- Covers a delivery vehicle's right side below the deck. Datum: floor under the front axle; x outboard, y rearward, z up.
- Deck edge: face at x = 468, M6 threads at z = 543, y = 25, 722 and 1,090.
- Bumpers end at y = −204.5 and 1,322.5.
- Wheels: 490 mm tyres at y = 0 and 1,055, outer side at x = 467, rising 20 mm; the front one also steers, up to 34° about x = 335. Liners clip on at x = 477, z = 190.
- A battery slides out through it: y = 410 to 690, z = 212.5 to 372.5. A charging socket at y = 587, z = 421 must be reachable. A flat cover will close the opening.
- Probes: 20.2 mm necks at z = 499, y = −177, 294 and 814. A twin-lens camera pod is glued on near y = 1,213.
- Scraped weekly; must come off with hand tools. 200 a year.

A flat cover only fits a flat surface. The skirt is therefore flat from y = 260 to 800 and up to z = 510, and draws in gently towards its ends. The opening lies within that field: 350 × 298 mm with 35 mm corners, just enough for the battery below and the socket above. Its lower edge lies at z = 207, 5.5 mm under the battery. At z = 212 the battery would clear it by only 0.5 mm, which is less than a formed skin on a welded frame can hold. The cover's lower edge must go down by the same 5 mm, which is asked of its designer.

It is vacuum formed from ABS, 3 mm thick. The wheel arches turn inward to x = 466. That stiffens their edges and gives the liners something to clip to. The only holes in these edges are the two for the liners' clips, as nothing fastens higher up.

Over each wheel only about 52 mm of skin remains, and a screw hole takes 22 mm of that, so this is the weakest spot. Two of the three screws sit close to these crowns, at y = 25 and 1,090. The screws pass through 22 mm holes, which take glued-in cups that reach the deck edge, so they can be undone from outside.

The skirt needs room to grow. ABS grows about 0.078 mm per metre and °C more than the steel deck edge, so 30 °C moves the outer screw holes, 1,065 mm apart, by 2.5 mm. Round 6.6 mm holes in all three cups would allow 0.6 mm; beyond that the skin would bulge in the sun, and in frost it would pull at the weak crowns. So only the cup at y = 722 keeps a round hole and holds the skirt in place. Seen from there, the hole at y = 25 moves 1.6 mm and the front end 2.2 mm.

The cups at y = 25 and 1,090 need slots of 6.6 × 12 mm, which is asked of their designer. These allow 3 mm each way, which leaves 1.4 mm for the fit. The cups are glued in with their slots along y. The screws in them are only nipped up, or the cups can't slide; a locking patch on their threads keeps them from working loose. The skirt ends 4 mm short of each bumper, which leaves 1.8 mm at the front for the bumper's own growth and the fit.

The opening is routed after forming and the other holes are drilled in a jig. Then the skirt is painted.

CAD program (CadQuery, mm):

```python
"""Right skirt. Here x runs to the vehicle's left, so the skirt lies at negative x; the brief counts x outboard."""

import cadquery as cq
from math import acos, atan2, cos, hypot, radians, sin, sqrt, tan

WHEELBASE = 1055
DECK_Z = 570
HALF_W = 485
BOX_Y1 = 1350
SKIN = 3
NOSE_Y = -343
NOSE_REAR_Y = 241
NOSE_DRAFT = 1.5
NOSE_CORNER_R = 150
SCREW_SEAT_D = 22
BODY_Z0, BODY_HALF_W, BODY_Y0, BODY_Y1 = 165, 495, -376, 1425
BODY_CROWN_R, BODY_FRONT_R, BODY_REAR_R = 7000, 135, 70
SHOULDER_Z, SHOULDER_BLEND, TUCK_Z = 528, 18, 380
TUCK_SIDE, TUCK_FRONT, TUCK_REAR = 24, 5, 30
FLAT_Y = (260, 800)  # the sides are flat between these
SPLIT_Y, SPLIT_END = (-204, 1322), 3.5  # the bumpers end 0.5 beyond the splits, which leaves gaps of 4 for the skirt to grow
FORM_DRAFT, DRAFT_Y = 1.3, (-175, 1300)  # the sides draw in beyond these, and the arches open outward
ARCH_Z, ARCH_R, LIP_X = 215, 303, 466
HATCH_Y = (377, 727)
HATCH_Z = (207, 505)  # the battery slides out 5.5 above the lower edge
HATCH_R = 35
SKIRT_SCREW_Y = (25, 722, 1090)  # the middle screw holds the skirt, and the outer ones sit in slotted cups
SKIRT_SCREW_Z = 543
LINER_X = (325, 428, 462, 488)
LINER_RIVET = (477, 190)
PROBE_Z = 499
PROBE_SIDE_Y = (-177, 294, 814)
CAMERAS = {"tail": ((520, 1213, 523), 52)}
LENS_D = 18.2
UPPER_LENS_D = 14.2
LENS_PITCH = 15
X, Y, Z = cq.Vector(1, 0, 0), cq.Vector(0, 1, 0), cq.Vector(0, 0, 1)


def slope(angle):
    return tan(radians(angle))


def block(x, y, z):
    """The box between two values of x, of y and of z."""
    return cq.Workplane("XY").box(x[1] - x[0], y[1] - y[0], z[1] - z[0], centered=False).translate((x[0], y[0], z[0]))


def on_skin(body, y, z):
    """The point where a level line from the left first meets a body, and the outward normal there."""
    inside = cq.Edge.makeLine(cq.Vector(600, y, z), cq.Vector(0, y, z)).intersect(body.val())
    point = max((v.Center() for v in inside.Vertices()), key=lambda p: p.x)
    vertex = cq.Vertex.makeVertex(point.x, point.y, point.z)
    face = min(body.faces().vals(), key=lambda f: f.distance(vertex))
    normal = face.normalAt(point)
    return point, normal if normal.x > 0 else normal * -1


def plan(z, front, crown_r, front_r, side, rear, rear_r):
    """A level outline: a crowned front, sides through the (x, y) points of side, and rounded corners."""
    (x0, y0), (x1, y1) = side[:2]
    lean = atan2(x1 - x0, y1 - y0)
    inward, along = cq.Vector(-cos(lean), sin(lean)), cq.Vector(sin(lean), cos(lean))
    crown, start = cq.Vector(0, front + crown_r), cq.Vector(x0, y0) + inward * front_r
    ahead = (crown - start).dot(along)
    centre = start + along * (ahead - sqrt(ahead**2 - (crown - start).Length ** 2 + (crown_r - front_r) ** 2))
    out = (centre - crown).normalized()
    bow = [centre + way * front_r for way in (out, (out - inward).normalized(), inward * -1)]
    points = [bow[-1], *(cq.Vector(x, y) for x, y in side[1:-1])]
    runs = [bow, *([a, b] for a, b in zip(points, points[1:]))]
    last, end = points[-1], cq.Vector(side[-1][0], rear)
    along = (end - last).normalized()
    outward = cq.Vector(along.y, -along.x)
    reach = rear_r * tan(acos(-along.x) / 2)
    centre = end - along * reach - outward * rear_r
    runs += [[last, end - along * reach], [centre + way * rear_r for way in (outward, (outward + Y).normalized(), Y)]]
    flip = lambda p: cq.Vector(-p.x, p.y)
    tail = runs[-1][-1]
    runs = [[flip(bow[0]), cq.Vector(0, front), bow[0]], *runs, [tail, flip(tail)], *([flip(p) for p in run[::-1]] for run in runs[::-1])]
    return cq.Wire.assembleEdges([(cq.Edge.makeLine if len(run) == 2 else cq.Edge.makeThreePointArc)(*(p + Z * z for p in run)) for run in runs])


def nose_side(y):
    return HALF_W - (NOSE_REAR_Y - y) * slope(NOSE_DRAFT)


def body_sizes(z):
    """The lower body at a height: front, front half width, middle half width, rear half width, rear, front radius, rear radius."""
    rise = z - SHOULDER_Z
    rise = max(rise, 0) if abs(rise) > SHOULDER_BLEND else (rise + SHOULDER_BLEND) ** 2 / (4 * SHOULDER_BLEND)
    shoulder, tuck = rise / (DECK_Z - SHOULDER_Z), (max(TUCK_Z - z, 0) / (TUCK_Z - BODY_Z0)) ** 2
    belt = (BODY_Y0, BODY_HALF_W - 5, BODY_HALF_W, BODY_HALF_W - 5, BODY_Y1, BODY_FRONT_R, BODY_REAR_R)
    deck = (NOSE_Y - 3, nose_side(BODY_Y0) + 2, HALF_W + 2, HALF_W + 2, BOX_Y1 + 20, NOSE_CORNER_R, BODY_REAR_R - 25)
    tucks = (TUCK_FRONT, -TUCK_SIDE, 0, -TUCK_SIDE, -TUCK_REAR, 0, 0)
    return [b + (d - b) * shoulder + t * tuck for b, d, t in zip(belt, deck, tucks)]


def lower_body(inset=0.0):
    """Bumpers and skirts as one body, or what lies inset inside their skin; it runs on past their upper and lower edges."""
    sections = []
    for z in range(BODY_Z0 - 15, DECK_Z + 16, 15):
        sizes, above, below = (body_sizes(z + step) for step in (0, 0.5, -0.5))
        rates = [up - down for up, down in zip(above, below)]
        insets = [inset * hypot(1, rate) for rate in rates]
        front, a, b, c, rear = (size + way * depth for size, depth, way in zip(sizes, insets, (1, -1, -1, -1, -1)))
        radii = []
        for end, flank, corner, way in ((0, 1, 5, -1), (4, 3, 6, 1)):
            rate = (way * rates[end] + rates[flank]) / sqrt(2) - rates[corner] * (sqrt(2) - 1)
            radii.append(sizes[corner] + (inset * hypot(1, rate) - (insets[end] + insets[flank]) / sqrt(2)) / (sqrt(2) - 1))
        ahead, behind = b + (a - b) * (FLAT_Y[0] - DRAFT_Y[0]) / (FLAT_Y[0] - BODY_Y0), b + (c - b) * (DRAFT_Y[1] - FLAT_Y[1]) / (rear - FLAT_Y[1])
        side = [(a - (DRAFT_Y[0] - BODY_Y0) * slope(FORM_DRAFT), BODY_Y0), (ahead, DRAFT_Y[0]), (b, FLAT_Y[0]), (b, FLAT_Y[1]), (behind, DRAFT_Y[1]), (c - (rear - DRAFT_Y[1]) * slope(FORM_DRAFT), rear)]
        sections.append(plan(z, front, BODY_CROWN_R, radii[0], side, rear, radii[1]))
    return cq.Workplane(obj=cq.Solid.makeLoft(sections))


RIVET_D = 4.2  # the hole for a liner's 4 mm nylon clip


def aimed(turn):
    """The level direction that looks ahead, turned to the left by turn."""
    return cq.Vector(sin(radians(turn)), -cos(radians(turn)), 0)


def into(point, way, d, depth, above=1):
    """A rod that runs into the face at point, whose outward normal is way."""
    return cq.Solid.makeCylinder(d / 2, depth + above, point + way * above, way * -1)


def camera_holes(point, turn, play=1.8, depth=70):
    point, way = cq.Vector(*point), aimed(turn)
    return [into(point, way, LENS_D + play, depth), into(point + Z * LENS_PITCH, way, UPPER_LENS_D + play, depth)]


BODY_Z = (BODY_Z0, DECK_Z)
PROBE_HOLE = 20.5


def lip_r(x):
    return ARCH_R - (LINER_X[3] - x) * slope(FORM_DRAFT)


def flared_arch(y, grow):
    x0, x1 = LIP_X - 35, BODY_HALF_W + 5
    r0, r1 = lip_r(x0) + grow, lip_r(x1) + grow
    return (
        cq.Workplane("YZ", origin=(x0, y, ARCH_Z - 100))
        .slot2D(200 + 2 * r0, 2 * r0, 90)
        .workplane(offset=x1 - x0)
        .slot2D(200 + 2 * r1, 2 * r1, 90)
        .loft(ruled=True)
    )


def skirt_body(body, inset=0.0):
    """The left side of the lower body, with the arches turned in."""
    side = body.intersect(block((LIP_X - 30, 600), (SPLIT_Y[0] - 20, SPLIT_Y[1] + 6), (BODY_Z0 - 10, DECK_Z + 10)))
    for y in (0, WHEELBASE):
        side = side.cut(flared_arch(y, inset))
    in_arch = lambda p: any(abs(hypot(p.y - y, max(p.z - ARCH_Z, 0)) - lip_r(p.x) - inset) < 0.01 for y in (0, WHEELBASE))
    return side.edges().filter(lambda e: all(in_arch(p) and p.x > LIP_X + 12 for p in e.positions([0, 0.5, 1]))).fillet(6 - inset)


def skirt_holes(body):
    """Of the left skirt."""
    holes = [into(*on_skin(body, y, PROBE_Z), PROBE_HOLE, 6) for y in PROBE_SIDE_Y] + camera_holes(*CAMERAS["tail"])
    holes += [into(cq.Vector(BODY_HALF_W, y, SKIRT_SCREW_Z), X, SCREW_SEAT_D, 18) for y in SKIRT_SCREW_Y]
    return holes + [into(point, way, RIVET_D, 5) for point, way in LINER_RIVETS]


def on_arch(y, angle, z=ARCH_Z):
    """A place on the turned-in edge of a left wheel arch, so many degrees up from its rear end."""
    way = cq.Vector(0, cos(radians(angle)), sin(radians(angle)))
    return cq.Vector(LINER_RIVET[0], y, z) + way * (lip_r(LINER_RIVET[0]) - 0.1), way * -1


LINER_RIVETS = [on_arch(y, angle, LINER_RIVET[1]) for y, angle in ((0, 0), (WHEELBASE, 180))]


def make_left_skirt():
    body = lower_body()
    skirt = (
        skirt_body(body)
        .intersect(block((LIP_X, 600), (SPLIT_Y[0] + SPLIT_END, SPLIT_Y[1] - SPLIT_END), BODY_Z))
        .cut(skirt_body(lower_body(SKIN), SKIN))
    )
    for hole in skirt_holes(body):
        skirt = skirt.cut(cq.Workplane(obj=hole))
    return skirt


hatch = (
    cq.Workplane("XY")
    .box(20, HATCH_Y[1] - HATCH_Y[0], HATCH_Z[1] - HATCH_Z[0])
    .edges("|X")
    .fillet(HATCH_R)
    .translate((-BODY_HALF_W, sum(HATCH_Y) / 2, sum(HATCH_Z) / 2))
)

result = make_left_skirt().mirror("YZ").cut(hatch)
```
